Under the top plate of a hand-cranked lift hangs a bracket that carries the lifting screw's bearings. Four of these parts hold it there, at the corners of a 100 x 84 mm rectangle. The faces of the upper plate and the bracket are 195 mm apart and must stay parallel. Each has a round seat 16.2 mm across and 2 mm deep for the part's end, with a 9 mm hole through its middle for an M8 screw. Above the seats, 10 mm of plate remains; below, 8 mm under the screw's head. If someone forces the crank at the upper stop, 1.5 kN pulls plate and bracket apart. It is dry inside the cabinet. We need 240 a year.

Four equal struts in tension, whose common length sets the bracket parallel: that calls for plain turned bars. Each is 199 mm long, 195 between the faces plus 2 mm in each seat.

The diameter is 16 mm, so drawn 6061 bar fits the seats without turning its outside. Each end is faced and tapped M8, 20 mm deep. With 25 mm screws about 15 mm of thread engages at the top and 17 mm at the bottom, roughly two diameters, which suits aluminium.

At 1.5 kN each strut carries about 375 N. Around the thread 151 mm² remains, so the stress is 2.5 MPa; steel would only add weight. The ends have 0.5 mm chamfers to find their seats. Anodising finishes them.

The model, in OpenSCAD:

```openscad
// Spacer.

$fn = 96;

LEAD_IN = 0.5;
THREAD = 8;
PITCH = 1.25;  // ISO 261
CORE = 6.8;
FOOT_H = 20;
CAB_H = 235;
CAB_TOP = FOOT_H + CAB_H;
SEAT = 2;
END_THREAD = 20;
HANGER_T = 12;
BRACKET_T = 18;
BRACKET_Z = 30;
SPACER_D = 16;
BRACKET_TOP = BRACKET_Z + BRACKET_T;
HANGER_Z = CAB_TOP - HANGER_T;
SPACER_L = HANGER_Z - BRACKET_TOP + 2 * SEAT;
eps = 0.01;

module bore(d, depth) {
    translate([0, 0, -depth])
        cylinder(d = d, h = depth + eps);
}

// A blind thread; the tap drill goes three pitches further.
module tapped(d, depth) {
    bore(d, depth);
    bore(CORE, depth + 3 * PITCH);
}

module round_bar(d, length, edge = LEAD_IN) {
    r = d / 2;
    rotate_extrude()
        polygon([
            [0, 0],
            [r - edge, 0],
            [r, edge],
            [r, length - edge],
            [r - edge, length],
            [0, length]
        ]);
}

difference() {
    round_bar(SPACER_D, SPACER_L);
    translate([0, 0, SPACER_L])
        tapped(THREAD, END_THREAD);
    rotate([180, 0, 0])
        tapped(THREAD, END_THREAD);
}
```
